A small air gripper, built 3,000 times a year, needs a removable cover over its guide walls that also stops two 2 mm guide rods from sliding out. Heights count from the ledge it sits on, 22 mm in diameter with flats 12 apart: the walls are 20.2 in diameter, 10.2 across and 10.5 high, with a groove 0.4 deep and 0.9 high at their foot; the rods' free ends lie 9.4 from the centre, at height 8.6 and 2.7 either side of the middle. Two jaws 4.95 wide and 10 long pass out through the ends, undersides at 4.8, tops at 12.0 for their inner 2.6 mm and 12.7 beyond, their inner ends 1 to 3 mm from the centre in use; for fitting they can be squeezed until they touch, and the cover may stand at most 0.5 above their tops.

The cover has to snap on, clear moving jaws and survive removal, which suits moulded acetal. The wall is 0.75 mm with 0.5° of draft.

A bridge 6.2 mm wide arches over the jaws' low inner ends, 0.2 mm clear of them, and tops out at 12.9. It is cored out between two end ribs. The notches for the jaws are 5.35 mm wide at the sill, so the end walls still cover the outer part of each rod end.

The sills stop at 4.2, which is 0.6 under the jaws. The squeezed jaws can therefore spring out over them before the bridge comes down on the higher part of the jaws.

Two beads, one in each end wall, catch 0.3 mm behind the edge of the groove. The room above each bead opens upward, so it is no undercut and the mould needs no slides. A 34° lead-in spreads the end walls during the snap.

The part in build123d (millimetres):

```python
"""Cover cap, with z = 0 on the ledge. HEIGHT, CAP_Z, WALL_TOP and JAW_Z count from 14.5 below the ledge."""

from math import radians, tan
from build123d import *

HEIGHT = 27.2  # over the jaws
OPEN_LENGTH = 26
EDGE = 0.1
LEAD_ANGLE = 30  # sets the height of the beads' lead-in, whose slope comes out at 34
DRAFT = 0.5
SHUT_OFF = 2.5  # draft where the mould's steel meets steel
HEAD_D = 22
HEAD_W = 12
CAP_Z = 14.5
WALL_D = 20.2
WALL_W = 10.2
WALL_TOP = 25
SNAP_GROOVE_W = 0.9
JAW_W = 4.95  # 5 +0/-0.1
JAW_H = 7.9
JAW_Z = HEIGHT - JAW_H
LAND_DROP = 0.7
CAP_H = WALL_TOP - CAP_Z
CAP_WALL = 0.75  # acetal doesn't fill 0.5 here
CAP_ROUND = 0.3
RIM_CHAMFER = 0.25  # with the round outside, leaves the rim 0.2 wide at its top
BRIDGE_W = 6.2
BRIDGE_UNDER_H = 10.7
BRIDGE_SIDE_H = 11.8
BRIDGE_H = 12.9
CORE_EAVES_H = 11.2
RIB_W = 0.9
SNAP_PLAY = 0.15
JAW_GAP = 0.2
WINDOW_ROUND = 0.2
WINDOW_W = JAW_W + 2 * JAW_GAP
WINDOW_H = HEIGHT - LAND_DROP + JAW_GAP - CAP_Z
SILL_GAP = 0.6  # the squeezed jaws spring out over the sills before the bridge reaches their pads
SILL_H = JAW_Z - CAP_Z - SILL_GAP
BEAD_W = 2.8  # rides over the squeezed jaw's end between the grooves for the rods, bent no further than by the snap
BEAD_CATCH = 0.3
BEAD_H = SNAP_GROOVE_W - SNAP_PLAY


def corners_at(sketch, *places):
    """The sketch's corners that lie at these places."""
    return [v for v in sketch.vertices() if any((Vector(v) - Vector(p)).length < 1e-4 for p in places)]


ON_FLOOR = (Align.CENTER, Align.CENTER, Align.MIN)


def cap_form(radius, half_width, height, draft=DRAFT):
    """Round ends and flat sides, both drafted."""
    lean = height * tan(radians(draft))
    with BuildPart() as form:
        with BuildSketch(Plane.YZ):
            Polygon((-half_width, 0), (half_width, 0), (half_width - lean, height), (lean - half_width, height), align=None)
        extrude(amount=HEAD_D, both=True)
        Cone(radius, radius - lean, height, rotation=(0, 0, 90), align=ON_FLOOR, mode=Mode.INTERSECT)
    return form.part


def cap_room():
    """The room for the guide walls, and the jaws' way under the bridge."""
    sleeve = cap_form(HEAD_D / 2 - CAP_WALL, HEAD_W / 2 - CAP_WALL, BRIDGE_UNDER_H)
    with BuildPart() as room:
        add(sleeve)
        with BuildSketch(Plane.YZ):
            RectangleRounded(WINDOW_W, WINDOW_H, WINDOW_ROUND, align=(Align.CENTER, Align.MIN))
        extrude(amount=BRIDGE_W / 2, both=True)
        # The bridge is cored out between its two end ribs
        with BuildSketch(Plane.YZ) as coring:
            side, ridge = WALL_W / 2 - EDGE, WINDOW_W / 2 - CAP_WALL
            roof = [(side, CORE_EAVES_H), (ridge, WINDOW_H - CAP_ROUND), (-ridge, WINDOW_H - CAP_ROUND), (-side, CORE_EAVES_H)]
            Polygon((-side, CAP_H), (side, CAP_H), *roof, align=None)
            fillet(corners_at(coring, *roof), CAP_ROUND)
        extrude(amount=BRIDGE_W / 2 - RIB_W, both=True)
    return room.part


def cap_openings():
    """The two chamfered openings beside the bridge."""
    start = CAP_H - RIM_CHAMFER
    inset = CAP_WALL + start * tan(radians(DRAFT))
    flare = cap_form(HEAD_D / 2 - inset, HEAD_W / 2 - inset, RIM_CHAMFER, draft=-45)
    with BuildPart() as openings:
        with Locations((0, 0, start)):
            add(flare)
        extrude(openings.faces().sort_by(Axis.Z)[-1], amount=BRIDGE_H - CAP_H)
        Box(BRIDGE_W, HEAD_D, HEIGHT, align=ON_FLOOR, mode=Mode.SUBTRACT)
    return openings.part


def bead_ways():
    """The room above each snap bead, which opens upward so that the bead is no undercut."""
    rise, outer = BRIDGE_H - BEAD_H, HEAD_D / 2 - CAP_WALL
    lean, back = rise * tan(radians(SHUT_OFF)), WALL_D / 2 - BEAD_CATCH
    with BuildPart() as ways:
        with BuildSketch(Plane.YZ):
            Polygon((back, BEAD_H), (outer, BEAD_H), (outer + (SILL_H - BEAD_H) * tan(radians(DRAFT)), SILL_H),
                    (outer, BRIDGE_H), (back - lean, BRIDGE_H), align=None)
        revolve(axis=Axis.Z)
        with BuildSketch(Plane.YZ):
            Polygon((-BEAD_W / 2, BEAD_H), (BEAD_W / 2, BEAD_H), (BEAD_W / 2 + lean, BRIDGE_H),
                    (-BEAD_W / 2 - lean, BRIDGE_H), align=None)
        extrude(amount=HEAD_D, both=True, mode=Mode.INTERSECT)
    return ways.part


inner = HEAD_D / 2 - CAP_WALL
outside = cap_form(HEAD_D / 2, HEAD_W / 2, HEIGHT)
room, openings, ways = cap_room(), cap_openings(), bead_ways()
with BuildPart() as cap:
    # Sleeve under an arched top
    with BuildSketch(Plane.YZ):
        with BuildLine():
            side = HEAD_W / 2
            ThreePointArc((-side, BRIDGE_SIDE_H), (0, BRIDGE_H), (side, BRIDGE_SIDE_H))
            Polyline((side, BRIDGE_SIDE_H), (HEAD_W, 0), (-HEAD_W, 0), (-side, BRIDGE_SIDE_H))
        make_face()
    extrude(amount=HEAD_D, both=True)
    add(outside, mode=Mode.INTERSECT)
    # The rim on both sides of the bridge
    with BuildSketch(Plane.XY.offset(CAP_H)):
        Rectangle(OPEN_LENGTH, HEAD_D)
        Rectangle(BRIDGE_W, HEAD_D, mode=Mode.SUBTRACT)
    extrude(amount=BRIDGE_H, mode=Mode.SUBTRACT)
    # Notches for the jaws in both ends
    with BuildSketch(Plane.YZ.offset(BRIDGE_W), Plane.YZ.offset(-2 * BRIDGE_W)):
        with Locations((0, SILL_H)):
            top = WINDOW_W / 2 + CAP_H * tan(radians(DRAFT))
            Polygon((-WINDOW_W / 2, 0), (WINDOW_W / 2, 0), (top, CAP_H), (-top, CAP_H), align=None)
    extrude(amount=BRIDGE_W, mode=Mode.SUBTRACT)
    fillet([e for e in cap.edges() if e.center().Z > EDGE], CAP_ROUND)
    # Room for the guide walls, open beside the bridge
    add(room, mode=Mode.SUBTRACT)
    add(openings, mode=Mode.SUBTRACT)
    # Snap beads under the notches
    add(ways, mode=Mode.SUBTRACT)
    with BuildPart():
        tip = WALL_D / 2 - BEAD_CATCH
        with BuildSketch(Plane.YZ):
            root = inner + CAP_WALL / 2
            Polygon((inner - EDGE, 0), (root, 0), (root, BEAD_H), (tip, BEAD_H),
                    (tip, BEAD_CATCH / tan(radians(LEAD_ANGLE))), align=None)
        revolve(axis=Axis.Z)
        Box(OPEN_LENGTH, BEAD_W, CAP_H, mode=Mode.INTERSECT)

result = cap.part
```
